Four of these stand at the corners of a wheeled laboratory table, 1,600 a year, and each guides a sliding inner leg, 38.1 mm square plus 0.08 mm of paint per face, that sets the height. Measured down from the tabletop's underside, 44.45 mm square side rails meet the inward face at 0 to 44.45 mm and 412.75 to 457.2 mm, a 3.2 mm strip laps that face at 72 to 149 mm on the rear legs, and a 5/16 in bolt crosses from front to back at 342.9 mm; the inner leg's foot plate lies 538.2 mm down at the lowest setting, with a weld bead about 3 mm high on it, and 716 mm down at the highest, where the inner leg's upper end is at 309.6 mm. Each leg carries 1,100 N and up to 370 Nm of front-to-back bending, indoors, wiped with wet cloths.

The inner leg must slide freely yet stand straight, so the bore decides the tube. A 44.45 mm square with a 2.8 mm wall leaves 38.85 mm inside, and 0.59 mm of play round the painted inner leg. The tube is flash-controlled S235, so that the weld seam hardly stands into the bore. Its mouth is plugged during powder coating for the same reason.

The length is 533.4 mm. At the lowest setting that stops 4.8 mm above the foot plate, clear of the weld bead. At the highest it still covers 224 mm of the inner leg.

One 8.33 mm hole, a close fit on the bolt, is drilled through both walls in line, 190.5 mm above the lower end. Its edge is 66 mm from the lower rail's weld. Even if the full 370 Nm reached the hole, the stress there would be about 75 MPa against 235. Both ends are sawn square: the tabletop covers the upper one, and the lower stays open for the inner leg.

The part in CadQuery (millimetres):

```python
"""Outer leg, upright: z = 0 is its lower end, and the tabletop's underside lies at z = LEG_L."""

import cadquery as cq

IN = 25.4
TUBE, TUBE_R = 1.75 * IN, 4
WALL = 2.8  # 12 gauge, flash-controlled: a coated inner leg slides with 0.6 of play, which its bolt draws shut
LEG_L = 21 * IN
BOLT_UP = 7.5 * IN  # leg bolt above the outer leg's lower end
LEG_HOLE_D = 21 / 64 * IN  # close fit on a 5/16-18 bolt

bore = (
    cq.Workplane("XY")
    .rect(TUBE - 2 * WALL, TUBE - 2 * WALL)
    .extrude(LEG_L)
    .edges("|Z")
    .fillet(TUBE_R - WALL)
)
bolt_hole = (
    cq.Workplane("XZ")
    .center(0, BOLT_UP)
    .circle(LEG_HOLE_D / 2)
    .extrude(TUBE, both=True)
)

leg = (
    cq.Workplane("XY")
    .rect(TUBE, TUBE)
    .extrude(LEG_L)
    .edges("|Z")
    .fillet(TUBE_R)
    .cut(bore)
    .cut(bolt_hole)
)

result = leg
```
